This is the swing arm and gear housing of a robot vacuum's left drive wheel. The datum is the pivot axis and the housing's inboard face. The motor lies inboard on the pivot: can 27.7 mm across and 37.8 mm long, boss 10 mm, two M2.5 holes 16 mm apart. The arm swings 28° in two fixed saddles, of 33.4 mm bore 1.2 to 3.6 mm inboard and of 32.4 mm bore 31.2 to 33.6 mm inboard. Gears turn on 2 mm pins 19.2 and 38.4 mm from the pivot. The output runs 62 mm out in an 8 × 16 × 5 mm bearing and carries the wheel, centred 10 mm inboard, with up to 21 N and 1 N m. The last gear is 38.7 mm across and turns 11 to 16.6 mm outboard. A spring pulls 25 N, 34 mm from the pivot and 7 mm outboard; fixed stops wait about 20 mm from the pivot. A switch's lever rests on the arm 24 mm from the pivot, and must stay pressed until the wheel hangs 20 mm down. A separate lid closes the outboard side against dust and holds the outer ends of the pins and the output. 100,000 a year.

Motor, bearing and gear pins must keep their distances under load, so I choose glass-filled nylon and mould housing and arm as one piece.

A sleeve round the motor is the pivot. Its two bearing places lie 30 mm apart with the wheel's centre plane between them, so the wheel's load doesn't tip the arm out of its saddles. The sleeve tapers outside and opens inside toward its end, which lets the tool draw.

The tub has 2 mm walls and is 10.8 mm deep. The last gear turns just outboard of its rim, under the lid. The room has the outline that clears this gear by 0.7 mm, with a radius of 20.1 mm at the wheel, and narrows to 15 mm at the motor. Four ears take the lid's screws.

A horn carries a 4 mm peg for the spring. The hook pulls 4.2 mm above the peg's root, so the bending stress is 25 × 4.2 / 5.4 = 19 MPa. A barb keeps the hook on, and an opening beneath it lets the tool form it without a slide. The core in that opening draws inboard, and a peg that narrows outboard all round would catch it by up to 0.07 mm. So the flank beneath the barb slopes the other way, by 0.6°, from 1.8 mm off the peg's axis at the inboard face to 1.9 mm under the barb. This takes the peg's section modulus from 6.3 to 5.4 mm³, which the stress above allows for. A rounded tail meets the stops and, as a cam, holds the switch in.

The model, in CadQuery:

```python
"""Left gear case."""

from math import acos, asin, atan2, cos, degrees, hypot, radians, sin, tan
import cadquery as cq

SIDES = (-1, 1)
DRAFT = 0.6
ROOT = 0.8
SMALL_BOSS = 5
SMALL_PILOT = 1.7
BEARING_D = 16
BEARING_W = 5
BEARING_LIP = 0.9
PRESS = 0.08  # interference of the mouldings' press fits
FINE = 0.6
COARSE = 0.8
MOTOR_TEETH, STAGE_TEETH, LAST_PINION_TEETH, OUTPUT_TEETH = 13, 51, 12, 47
GEAR_PIN = 2
CASE_WALL = 2
FIRST_PIN_FOOT = 0.9
SECOND_PIN_FOOT = 3.1
MOTOR_D = 27.7
MOTOR_BOSS = 10
MOTOR_SCREW = 8


def polar(centre, radius, angle):
    return centre[0] + radius * cos(radians(angle)), centre[1] + radius * sin(radians(angle))


def bearing_to(a, b):
    return degrees(atan2(b[1] - a[1], b[0] - a[0]))


def both(points):
    """The points, each with its mirror image across the middle."""
    return [(x, side * y) for x, y in points for side in SIDES]


WHEEL_D = 80
STAGE = FINE * (MOTOR_TEETH + STAGE_TEETH) / 2
ARM = 2 * STAGE + COARSE * (LAST_PINION_TEETH + OUTPUT_TEETH) / 2
PIVOT = (49.5, 32)
ARM_RISE = degrees(asin((WHEEL_D / 2 - PIVOT[1]) / ARM))
CASE_Y = 138
CASE_DEPTH = 10.8
WHEEL_CASE = [(-ARM, 0, 20.1), (0, 0, 15)]  # its room
WHEEL_CASE_EARS = both([(-80.2, 16.6), (-24, 20.6)])
JOURNALS = [(1, 3.8, 33), (31, 33.8, 32)]  # from and to, behind the case, and diameter
HORN_TIP = (55.5, 65.5)
TAIL = [polar(PIVOT, 19.5, -21), polar(PIVOT, 21.8, -11), polar(PIVOT, 21.8, 3)]
TAIL_R = 2.5
SPRING_Y = 145


def hull(circles, grow=0, z=0):
    """The outline round circles (x, y, radius), which are listed anticlockwise."""
    rings = [((x, y), r + grow) for x, y, r in circles]
    normals = [
        bearing_to(a, b) - degrees(acos((ra - rb) / hypot(b[0] - a[0], b[1] - a[1])))
        for (a, ra), (b, rb) in zip(rings, rings[1:] + rings[:1])
    ]
    outline = cq.Workplane("XY", origin=(0, 0, z)).moveTo(*polar(*rings[0], normals[-1]))
    for k, (centre, r) in enumerate(rings):
        start, turn = normals[k - 1], (normals[k] - normals[k - 1]) % 360
        outline = outline.threePointArc(polar(centre, r, start + turn / 2), polar(centre, r, normals[k]))
        if k < len(rings) - 1:
            outline = outline.lineTo(*polar(*rings[k + 1], normals[k]))
    return outline.close()


def drafted_disc(d, at, z0, z1, draft=DRAFT):
    """A round prism of true size at z0 that narrows toward z1; a negative draft widens it."""
    height = abs(z1 - z0)
    return cq.Workplane(
        obj=cq.Solid.makeCone(
            d / 2,
            d / 2 - height * tan(radians(draft)),
            height,
            cq.Vector(at[0], at[1], z0),
            cq.Vector(0, 0, 1 if z1 > z0 else -1),
        )
    )


def turned(*profile):
    """A solid of revolution about z through (radius, z) corners."""
    return cq.Workplane("XZ").polyline(profile).close().revolve(360, (0, 0, 0), (0, 1, 0))


def ear_plan(room, ear):
    nearest = min(room, key=lambda circle: hypot(circle[0] - ear[0], circle[1] - ear[1]))
    inward = bearing_to(ear, nearest)
    return hull([(*ear, SMALL_BOSS / 2), (*polar(ear, 3, inward), SMALL_BOSS / 2 + 0.6)])


def gear_tub(body, room, depth, ears):
    body = body.union(hull(room, CASE_WALL).extrude(depth, taper=DRAFT))
    for ear in ears:
        body = body.union(ear_plan(room, ear).extrude(depth, taper=DRAFT))
    body = body.cut(
        hull(room, z=depth)
        .extrude(CASE_WALL - depth, taper=DRAFT)
        .faces("<Z")
        .edges()
        .fillet(CASE_WALL / 2)
    )
    body = body.cut(
        cq.Workplane("XY", origin=(0, 0, depth)).pushPoints(ears).circle(SMALL_PILOT / 2).extrude(-7)
    )
    for ear in ears:
        body = body.cut(drafted_disc(2, ear, 0, depth - 8.4))
    return body


def bearing_seat(body, at):
    top, r = BEARING_LIP + BEARING_W, (BEARING_D - PRESS) / 2
    seat = turned(
        (0, -1), (6.7, -1), (6.7, BEARING_LIP), (r, BEARING_LIP), (r, top - 0.4), (r + 0.4, top), (0, top)
    )
    return body.union(drafted_disc(BEARING_D + 3.6, at, top, 1, -DRAFT)).cut(seat.translate((*at, 0)))


def motor_seat(body, at):
    screws = [(at[0], at[1] + side * MOTOR_SCREW) for side in SIDES]
    return body.cut(
        cq.Workplane("XY").pushPoints([at]).circle((MOTOR_BOSS + 0.1) / 2).extrude(CASE_WALL)
    ).cut(cq.Workplane("XY").pushPoints(screws).circle(2.8 / 2).extrude(CASE_WALL))


def pin_seat(body, at, root, top, floor):
    """A gear's pin lies trapped between blind holes in the case and the lid, each with a lead-in."""
    r = GEAR_PIN / 2 + 0.015
    seat = turned((0, top), (r + 0.3, top), (r, top - 0.3), (r, floor), (0, floor))
    return body.union(drafted_disc(5.2, at, top, root, -DRAFT)).cut(seat.translate((*at, 0)))


def on_arm(point):
    """A place in the side view, seen from the wheel arm: u along it from the pivot, v across it."""
    return polar((0, 0), hypot(point[0] - PIVOT[0], point[1] - PIVOT[1]), bearing_to(PIVOT, point) + ARM_RISE)


def root(tip):
    return polar((0, 0), 14, bearing_to((0, 0), tip))


(_, _, near_d), (_, end, far_d) = JOURNALS
horn, tail = on_arm(HORN_TIP), [on_arm(point) for point in TAIL]
barb_z = SPRING_Y - CASE_Y + 1.5

case = hull([(*root(horn), 5), (*horn, 3.5)]).extrude(2.8)
case = case.union(hull([(*root(tail[1]), 5), *[(*point, TAIL_R) for point in tail]]).extrude(2.8))
case = case.union(drafted_disc(4, horn, 2.8, barb_z + 2))

# a barb keeps the spring's hook on
case = case.union(hull([(*horn, 1.9), (horn[0] + 2.8, horn[1], 1.2)], z=barb_z).extrude(2))

# the core that forms the barb's underside and the flank beneath it draws inboard here
core = (
    cq.Workplane("XY", origin=(horn[0] + 3.05, horn[1], 0))
    .rect(5.9, 4.2)
    .extrude(barb_z, taper=DRAFT)
    .cut(drafted_disc(3.6, horn, 0, barb_z, -DRAFT))
)
case = case.cut(core)

case = gear_tub(case, WHEEL_CASE, CASE_DEPTH, WHEEL_CASE_EARS)

bore_r = MOTOR_D / 2 + 0.2
collar = (
    turned(
        (0, 0),
        (0, 1),
        (near_d / 2, 1),
        (near_d / 2, 0),
        (far_d / 2 - 0.05, -end),
        (MOTOR_D / 2 + 0.6, -end),
        (bore_r, 0),
    )
    .edges("%CIRCLE")
    .filter(lambda e: abs(e.radius() - bore_r) < 0.001)
    .fillet(CASE_WALL / 2)
)
case = case.union(collar)

case = bearing_seat(case, (-ARM, 0))
case = motor_seat(case, (0, 0))
case = pin_seat(case, (-STAGE, 0), 1, 3.6, FIRST_PIN_FOOT)
case = pin_seat(case, (-2 * STAGE, 0), 1, 6.1, SECOND_PIN_FOOT)

# the roots of the three seats' bosses
case = case.edges(
    cq.selectors.BoxSelector(
        (-ARM - 12, -12, CASE_WALL - 0.1), (-STAGE + 4, 12, CASE_WALL + 0.1), boundingbox=True
    )
).fillet(ROOT)

result = case
```
